This part joins the cutting disc of a robotic mower to its motor. Datum: the end face of the motor's shaft, which points down; up is positive.

- Shaft: 8 mm, with a flat 0.5 mm deep, a 0.6 mm chamfer at its end and an M4 thread in it.
- Disc: plastic, 3 mm thick, its upper face level with the datum. Centre hole 14.1 mm; four holes for M4 × 8 screws with 0.8 mm washers on a 30 mm circle, put in from below.
- Fixed parts above: cooling fins from 23.6 mm radius outward, down to +3 mm, with gaps of 4.3 mm between their inner ends; a grass barrier from 45 mm radius outward, fitted after the hub; screw heads between 15 and 23 mm radius, down to +7.8 mm; a shaft seal at +12 mm.
- Speed 2,800 rpm, torque up to 0.6 N m, hard braking. A lost blade pulls sideways with about 34 N.
- The disc must run true and come off for service without disturbing the motor.
- Wet grass. 10,000 a year.

Running true matters most at 2,800 rpm. Bore, flange and pilot are therefore turned in one chucking, from aluminium 6061-T6. It resists wet grass and holds M4 threads that are undone for service, which plastic would not do for long.

The bore is 8 mm and 10.5 mm deep; its last 0.5 mm narrows to 7.8 mm, which the shaft's chamfer just enters. The shaft's end stands on a 3 mm floor, through which an M4 screw clamps it. This fixes the height without measuring. A set screw in the 18 mm neck presses on the shaft's flat, so hard braking can't turn the hub. It goes in between two fins, before the barrier is fitted.

The flange is 42 mm across, which leaves 2.6 mm to the fins, and 4.5 mm thick. The disc's screws reach 4.2 mm into it, so they use nearly all the thread and don't come out on top. Below it a 14 mm pilot, 3 mm high, centres the disc, and the screws only have to clamp.

The neck ends at 10.5 mm, 1.5 mm below the seal.

The model, in FreeCAD:

```python
"""Disc hub. The shaft's end stands on the floor of its bore, and the end screw clamps that floor.

z points up; the datum, the end face of the shaft, lies at z = 11.
"""

import FreeCAD as App
import Part
from FreeCAD import Vector

X, Z = Vector(1, 0, 0), Vector(0, 0, 1)


def facing(point, way):
    """A place whose z points that way; for a screw, from the face under its head toward the driver."""
    return App.Placement(Vector(*point), App.Rotation(Z, way))


def around(radius, count, z, start=0, way=Z):
    return [App.Placement(Vector(), App.Rotation(Z, start + 360 * k / count)) * facing((radius, 0, z), way) for k in range(count)]


WALL = 3
HUB_FACE = 11
PLATE_Z = 22
SPINDLE_D = 8
DISC_SCREWS = around(15, 4, HUB_FACE - WALL, 45, -Z)
HUB_SCREW = facing((8.5, 0, 18.5), X)


def section(points):
    """Half a section, (r, z), to revolve about z."""
    return Part.Face(Part.makePolygon([Vector(r, 0, z) for r, z in points + points[:1]]))


def rod(d, z0, z1):
    return Part.makeCylinder(d / 2, abs(z1 - z0), Vector(0, 0, min(z0, z1)))


HUB = dict(flange=42, neck=18, pilot=14, low=HUB_FACE - WALL, floor=HUB_FACE, shoulder=HUB_FACE + 4.5, top=PLATE_Z - 0.5, hole=4.3)

flange, neck, pilot, hole, bore = (size / 2 for size in (HUB["flange"], HUB["neck"], HUB["pilot"], HUB["hole"], SPINDLE_D))
hub = section([(hole, HUB["low"]), (pilot - 0.5, HUB["low"]), (pilot, HUB["low"] + 0.5), (pilot, HUB_FACE), (flange, HUB_FACE), (flange, HUB["shoulder"]), (neck, HUB["shoulder"]), (neck, HUB["top"]),
               (bore + 0.5, HUB["top"]), (bore, HUB["top"] - 0.5), (bore, HUB["floor"] + 0.5), (bore - 0.1, HUB["floor"] + 0.5), (bore - 0.1, HUB["floor"]), (hole, HUB["floor"])]).revolve(Vector(), Z, 360)
hub = hub.cut([rod(4, 0, -9).transformed(place.toMatrix()) for place in DISC_SCREWS])
hub = hub.cut(rod(4, 2, -6).transformed(HUB_SCREW.toMatrix()))

result = hub
Part.show(result)
```
